- Upright at a corner of a robot gripper's frame. It guides and carries one end of a beam that moves up and down.
- Datum: the underside of the frame's rail, a 60 mm square aluminium tube, to which the post is joined.
- Outer side: a guide seat of 280 x 25 mm is welded on, from 85 to 365 mm down.
- Inner side: a welded bracket holds the beam's lifting cylinder, 193 mm down and 55 mm from the post's middle line.
- In a hard pick the bracket brings 550 N downward. When the robot swings, the guide brings 450 N sideways, 330 mm down.
- A hose of up to 16 mm should be able to leave by the face at the frame's end.
- The gripper's mass is tight.
- 2,000 pieces a year.

The guide seat fixes the length: it ends 365 mm down, and 3 mm more gives its lower weld a place. So the post is 368 mm long.

I use 60 x 60 x 3 mm tube in 6061-T6. It is as wide as the rail above, so the sides line up, and its flat faces take seat and bracket without packing.

The load is small. The cylinder's offset gives 550 N × 0.055 m = 30 N m and the swing 450 × 0.33 = 149 N m. Together they bend the tube with 179 N m / 11,900 mm³ = 15 MPa at the top, where the weld is. Stiffness for the guide matters more than strength, and a closed tube also resists twist.

One hole of 25 mm in the end face, 180 mm above the foot, lets a hose out. The tube is sawn square and drilled; the foot stays open.

CAD program (CadQuery, mm):

```python
"""Frame post. Its foot is at z = 0 and the rail's underside at z = 368; +y looks to the frame's end.

FRAME_TOP, FRAME_UNDERSIDE, FRAME_BOTTOM and POST_HOLE_Z are heights from the face of the robot's tool flange, which lies 77 above the rail's underside.
"""

import cadquery as cq

FRAME_TUBE = (60, 60, 3)
FRAME_LEG = 368
ADAPTER = (530, 430, 20)
ADAPTER_SEAT = 3
FRAME_TOP = ADAPTER_SEAT - ADAPTER[2]
FRAME_UNDERSIDE = FRAME_TOP - FRAME_TUBE[1]
HOSE_HOLE = 25
POST_HOLE_Z = -265
FRAME_BOTTOM = FRAME_UNDERSIDE - FRAME_LEG


def bar(width, height, length, radius):
    return (
        cq.Workplane("XY")
        .box(width, height, length, centered=(True, True, False))
        .edges("|Z")
        .fillet(radius)
    )


def make_frame_post():
    width, height, wall = FRAME_TUBE
    bore = bar(width - 2 * wall, height - 2 * wall, FRAME_LEG, 0.5 * wall)
    return (
        bar(width, height, FRAME_LEG, 1.5 * wall)
        .cut(bore)
        # hose way
        .faces(">Y")
        .workplane(origin=(0, 0, POST_HOLE_Z - FRAME_BOTTOM))
        .hole(HOSE_HOLE, 5)
    )


result = make_frame_post()
```
